- Links the rear squeegee of a floor scrubber to its lift, lets it roll, and sets the pitch of its blades.
- Datum: centre of the squeegee's upright suction pipe, 38 mm across. "Ahead" is toward the machine's front.
- Below: the squeegee beam, drawn up by two M8 hand knobs at 130 each side, 16 ahead. When it snags, beam and pipe must pull out to the rear.
- On top: a bearing block, welded on, 50.8 wide, centred, from 41 to 81 ahead. The squeegee rolls about it.
- Above: the lift's bracket, 79.5 wide, from 88 to 133 ahead, 2 mm over this part. The two must meet at 3° of roll.
- Two castors with M10 stems, 115 each side, 96 ahead.
- Blade pitch: adjustable 2° each way, about 1° a turn.
- Load: 145 N of squeegee. Dirty water.
- 400 a year.

One flat plate does all of this, so it is laser-cut from 6.35 mm mild steel, tapped on a drill press and, once the bearing block is welded on, coated. At that thickness an M6 thread is about one diameter long.

- **Pull-out:** the knobs' slots are 10 mm wide and open to the rear. So is the 60 mm notch round the suction pipe, which leaves 11 mm on each side.
- **Pitch:** two M6 screws with domed heads stand 26 mm behind the knobs, and two M6 cap screws with lock nuts 26 mm ahead. The knobs pull the beam against all four. One turn moves the front by 1 mm over 52 mm, or 1.1°.
- **Roll stop:** the nose is 92 mm wide and reaches under the whole bracket. The bracket's edge, 39.8 mm from the middle, closes the 2 mm gap at 3°.
- **Castors:** their stems screw into tapped M10 holes, so their height can be set.

The part in CadQuery (millimetres):

```python
"""Carrier. The knobs' slots are open to the rear, so that a squeegee which catches on something pulls out.
The suction pipe's centre is at x = 0, y = 414; ahead is -y, and z counts up from the floor, with the squeegee raised."""

from math import cos, radians, sin, sqrt
import cadquery as cq

THICK = 6.35
PLATE = 4.76
CLEARANCE = {3: 3.4, 4: 4.5, 5: 5.5, 6: 6.6, 8: 9, 10: 11, 12: 13}
SOCKET, BUTTON, BOLT, PAN = "ISO4762", "ISO7380", "ISO4017", "ISO7045"
HEADS = {SOCKET: {4: (7, 4), 5: (8.5, 5), 6: (10, 6), 8: (13, 8), 10: (16, 10)}, BUTTON: {4: (7.6, 2.2), 5: (9.5, 2.75), 6: (10.5, 3.3), 8: (14, 4.4), 10: (17.5, 5.5)},
         BOLT: {10: (16, 6.4), 12: (18, 7.5)}, PAN: {3: (5.6, 2.4)}}
SIDES = (1, -1)


def both_sides(half):
    """The corners of a symmetric outline from those at u > 0."""
    return [*half, *((-c[0], *c[1:]) for c in reversed(half) if c[0])]


LIFT_IN, LIFT_ARM = 35, 230
LIFT_BACK = 42
LIFT_OUT = LIFT_IN + PLATE
EAR_PIN = 35

BEAM_TOP = 115
SWING_BLOCK = 50.8
ROLL = 3
CARRIER_Z = BEAM_TOP + HEADS[BUTTON][6][1]
CARRIER_TOP = CARRIER_Z + THICK
ROLL_Z = CARRIER_TOP + SWING_BLOCK / 2
# y and z of the hanger's lower pin, and the height of the foot of the bracket (the ears) that the arms carry
LIFT_Y, LIFT_Z = SWING_BLOCK / 2 + LIFT_BACK, 180
LIFT_PLATE = ROLL_Z - (SWING_BLOCK / 2 - LIFT_OUT * sin(radians(ROLL))) / cos(radians(ROLL))
CASTORS = [(side * 115, 318) for side in SIDES]
PORT_Y = 414
BEAM_KNOBS = [(side * 130, 398) for side in SIDES]
FULCRUM_SCREWS = [(side * 112, 424) for side in SIDES]
PITCH_SCREWS = [(x, y - 26) for x, y in BEAM_KNOBS]

rise = LIFT_PLATE + EAR_PIN - LIFT_Z
nose, slot = LIFT_Y + sqrt(LIFT_ARM ** 2 - rise ** 2) - 26, CLEARANCE[8] / 2 + 0.5
corners = both_sides([(46, nose, 10), (62, 298, 20), (136, 298, 16), (152, 378, 40), (152, 428, 8), (100, 437, 20), (30, 428, 6), (30, PORT_Y - 30, 24)])

carrier = cq.Workplane("XY", origin=(0, 0, CARRIER_Z)).polyline([(x, y) for x, y, _ in corners]).close().extrude(THICK)
for x, y, radius in corners:
    carrier = carrier.edges(cq.selectors.NearestToPointSelector((x, y, CARRIER_Z + THICK / 2))).fillet(radius)

carrier = (
    carrier.faces(">Z").workplane(origin=(0, 0, CARRIER_TOP))
    .pushPoints([(x, y + (50 - slot) / 2) for x, y in BEAM_KNOBS])
    .slot2D(50 + slot, 2 * slot, 90)
    .cutBlind(-THICK)
    .pushPoints(CASTORS)
    .hole(10)
    .pushPoints(FULCRUM_SCREWS + PITCH_SCREWS)
    .hole(6)
)

result = carrier
```
